This is the main shell of a small 24 V motor, 1,000 a year; it holds the stator and front bearing and bolts to a host plate with a sharp-edged 37 mm bore and four M4 on a 46 mm circle, the first 30° from the top (all angles run from there, counter-clockwise as seen from the shaft's end), above a bed 24 mm below the axis. From the host's plate face, the stator (31.96 mm across, 19.95 long) ends 0.5 mm behind, its windings reach 6.5 mm further between diameters 16.8 and 30.6, a 13 × 4 mm bearing starts 2.7 mm ahead with a 1.8 mm spring washer ahead of it, and a 5 mm shaft passes out. A rear cap meets it 24.5 mm behind, with a 34 mm register 5.8 mm deep and M2.5 threads on a 41 mm circle at 0, 60, 180 and 240°; a 2 mm dowel at 180° must reach the stator's groove, whose floor is at radius 15. It carries 36 N at the bearing and about 49 W of heat.

Heat and true seats decide this part. I turn it from 6061-T6, which conducts well, and mill the flange and ears; a casting tool isn't worth it for 1,000 a year. The barrel is 36 mm over a 32 mm bore, a 2 mm wall. The stator stops on a shoulder 0.5 mm wide, with a relief before it so that the corner is clean.

The bearing seat stands on a 15.6 mm boss inside a ring-shaped chamber, so bearing and end turns share the same length. A 1.5 mm end wall holds the spring washer, and its 6 mm hole clears the shaft by 0.5 mm all round.

The flange is 3.5 mm thick. Its lowest lug reaches 23.9 mm down, just above the bed. An undercut at the pilot's root clears the host's sharp edge. Four ears, 5 mm wide, take the cap screws, and a 2 mm radial hole through the flange takes the dowel.

The model, in build123d:

```python
"""Housing.

z = 0 is the rear face of the whole motor, 41 mm behind the host's plate face; the shaft leaves toward +z.
+x is up, and angles run from +x toward +y.
"""

import math
from build123d import *

BARREL_D = 36
PILOT_D = 37  # the nose, which enters the host's bore
FLANGE_T = 3.5
SEAM_Z = 16.5
FRONT_FLANGE_Z = 37.5
BODY_L = 51
EDGE = 0.4  # chamfer of the pilot
ROOT_R = 0.4  # blend of barrel and front flange
UNDERCUT_W, UNDERCUT_DEPTH = 1, 0.2  # at the root of the pilot: a sharp-edged host bore seats on the flange
BREAK = 0.2  # chamfer of the mounting holes
LEAD_IN = 0.3
LUG_BLEND_R = 2.5
REAR_RIM_D = 47
FRONT_RIM_D = 45
FRONT_LUG_PCD = 46
FRONT_LUG_R = 4
FRONT_LUG_HOLE_D = 4.5  # for M4
FRONT_LUG_ANGLES = (-60, 30, 120, 210)
EAR_ANGLES = (0, 60, 180, 240)
EAR_W = 5
EAR_L = 3.5  # along the axis
EAR_ROOT_R = 1.2  # room for the cutter
EAR_EDGE_R = 0.4
EAR_PCD = 41
CAP_SCREW_CLEAR_D = 2.7
SPIGOT_D, SPIGOT_L, SPIGOT_PLAY = 34, 2, 0.04
STATOR_SHOULDER_Z, STATOR_SHOULDER_D = 40.5, 31
SHOULDER_RELIEF_W, SHOULDER_RELIEF_DEPTH = 0.6, 0.2
BOSS_D, BOSS_LEAD = 15.6, 0.5  # round the bearing, and how far it stands past it
CHAMBER_D, FRONT_WALL_Z = 30.8, 49.5  # ring-shaped room for the front end turns
LIP_T, LIP_D = 1.5, 6
KEY_D = 2
KEY_ANGLE = 180
BEARING_D = 13
BEARING_W = 4
WAVE_H = 1.8
STATOR_D = 32
GROOVE_R = 15
FRONT_FLANGE_END = FRONT_FLANGE_Z + FLANGE_T
SPIGOT_Z = SEAM_Z - SPIGOT_L
EAR_END = SEAM_Z + EAR_L
FRONT_SEAT_Z = BODY_L - LIP_T
FRONT_BEARING_Z = FRONT_SEAT_Z - WAVE_H - BEARING_W
FRONT_BOSS_Z = FRONT_BEARING_Z - BOSS_LEAD
KEY_Z = FRONT_FLANGE_Z + FLANGE_T / 2
UP = (Align.CENTER, Align.CENTER, Align.MIN)


def polar(r, angle):
    return r * math.cos(math.radians(angle)), r * math.sin(math.radians(angle))


def circle_of(r, angles, z=0):
    return [(*polar(r, a), z) for a in angles]


def rims(part, d, z):
    """The round edges of diameter d at height z."""
    return [e for e in part.edges().filter_by(GeomType.CIRCLE) if abs(2 * e.radius - d) < 1e-3 and abs(e.arc_center.Z - z) < 1e-3]


def corners_at(sketch, r):
    """The corners of a sketch that lie on the circle of radius r, without the circle's own seam."""
    on_circle = [v for v in sketch.vertices() if abs(math.hypot(v.X, v.Y) - r) < 1e-3]
    round_edges = [e for e in sketch.edges().filter_by(GeomType.CIRCLE) if abs(e.radius - r) < 1e-3]
    return [v for v in on_circle if sum(e.distance_to(v) < 1e-4 for e in round_edges) == 1]


def front_flange_outline(blend=LUG_BLEND_R):
    with BuildSketch() as outline:
        Circle(FRONT_RIM_D / 2)
        with PolarLocations(FRONT_LUG_PCD / 2, len(FRONT_LUG_ANGLES), FRONT_LUG_ANGLES[0]):
            Circle(FRONT_LUG_R)
        fillet(corners_at(outline, FRONT_RIM_D / 2), blend)
    return outline.sketch


def eared_outline(blend=EAR_ROOT_R):
    """The barrel with its screw ears, the same on cap and housing."""
    with BuildSketch() as outline:
        for angle in EAR_ANGLES:
            Rectangle(REAR_RIM_D, EAR_W, rotation=angle, align=(Align.MIN, Align.CENTER))
        Circle(BARREL_D / 2)
        Circle(REAR_RIM_D / 2, mode=Mode.INTERSECT)
        fillet(corners_at(outline, BARREL_D / 2), blend)
        fillet(corners_at(outline, REAR_RIM_D / 2), EAR_EDGE_R)
    return outline.sketch


def ring_outline(d, bore):
    with BuildSketch() as ring:
        Circle(d / 2)
        Circle(bore / 2, mode=Mode.SUBTRACT)
    return ring.sketch


with BuildPart() as housing:
    # Spigot, ears, barrel, flange and nose
    with Locations((0, 0, SPIGOT_Z)):
        Cylinder((SPIGOT_D - SPIGOT_PLAY) / 2, SPIGOT_L, align=UP)
    extrude(eared_outline().moved(Pos(Z=SEAM_Z)), EAR_L)
    with Locations((0, 0, EAR_END)):
        Cylinder(BARREL_D / 2, FRONT_FLANGE_Z - EAR_END, align=UP)
    extrude(front_flange_outline().moved(Pos(Z=FRONT_FLANGE_Z)), FLANGE_T)
    with Locations((0, 0, FRONT_FLANGE_END)):
        Cylinder(PILOT_D / 2, BODY_L - FRONT_FLANGE_END, align=UP)
    extrude(ring_outline(PILOT_D, PILOT_D - 2 * UNDERCUT_DEPTH).moved(Pos(Z=FRONT_FLANGE_END)), UNDERCUT_W, mode=Mode.SUBTRACT)
    # Stator seat with its relief and shoulder, bearing seat, shaft hole, room for the end turns round the boss
    for d, start, end in ((STATOR_D, SPIGOT_Z, STATOR_SHOULDER_Z),
                          (STATOR_D + 2 * SHOULDER_RELIEF_DEPTH, STATOR_SHOULDER_Z - SHOULDER_RELIEF_W, STATOR_SHOULDER_Z),
                          (STATOR_SHOULDER_D, STATOR_SHOULDER_Z, FRONT_BOSS_Z),
                          (BEARING_D, FRONT_BOSS_Z, FRONT_SEAT_Z),
                          (LIP_D, FRONT_SEAT_Z, BODY_L)):
        with Locations((0, 0, start)):
            Cylinder(d / 2, end - start, align=UP, mode=Mode.SUBTRACT)
    extrude(ring_outline(CHAMBER_D, BOSS_D).moved(Pos(Z=FRONT_BOSS_Z)), FRONT_WALL_Z - FRONT_BOSS_Z, mode=Mode.SUBTRACT)
    # Edges
    chamfer(rims(housing, PILOT_D, BODY_L), EDGE)
    chamfer(rims(housing, SPIGOT_D - SPIGOT_PLAY, SPIGOT_Z) + rims(housing, STATOR_D, SPIGOT_Z) + rims(housing, BEARING_D, FRONT_BOSS_Z) + rims(housing, LIP_D, BODY_L), LEAD_IN)
    fillet(rims(housing, BARREL_D, FRONT_FLANGE_Z), ROOT_R)
    # Mounting holes, screw holes, and the reamed hole for the key
    with Locations(*circle_of(FRONT_LUG_PCD / 2, FRONT_LUG_ANGLES, FRONT_FLANGE_END)):
        CounterSinkHole(FRONT_LUG_HOLE_D / 2, FRONT_LUG_HOLE_D / 2 + BREAK, FLANGE_T, 90)
    with Locations(*circle_of(EAR_PCD / 2, EAR_ANGLES, EAR_END)):
        Hole(CAP_SCREW_CLEAR_D / 2, EAR_L)
    with Locations(Rot(Z=KEY_ANGLE) * Pos(FRONT_RIM_D / 2, 0, KEY_Z) * Rot(Y=90)):
        CounterSinkHole(KEY_D / 2, KEY_D / 2 + LEAD_IN, FRONT_RIM_D / 2 - GROOVE_R, 90)

result = housing.part
```
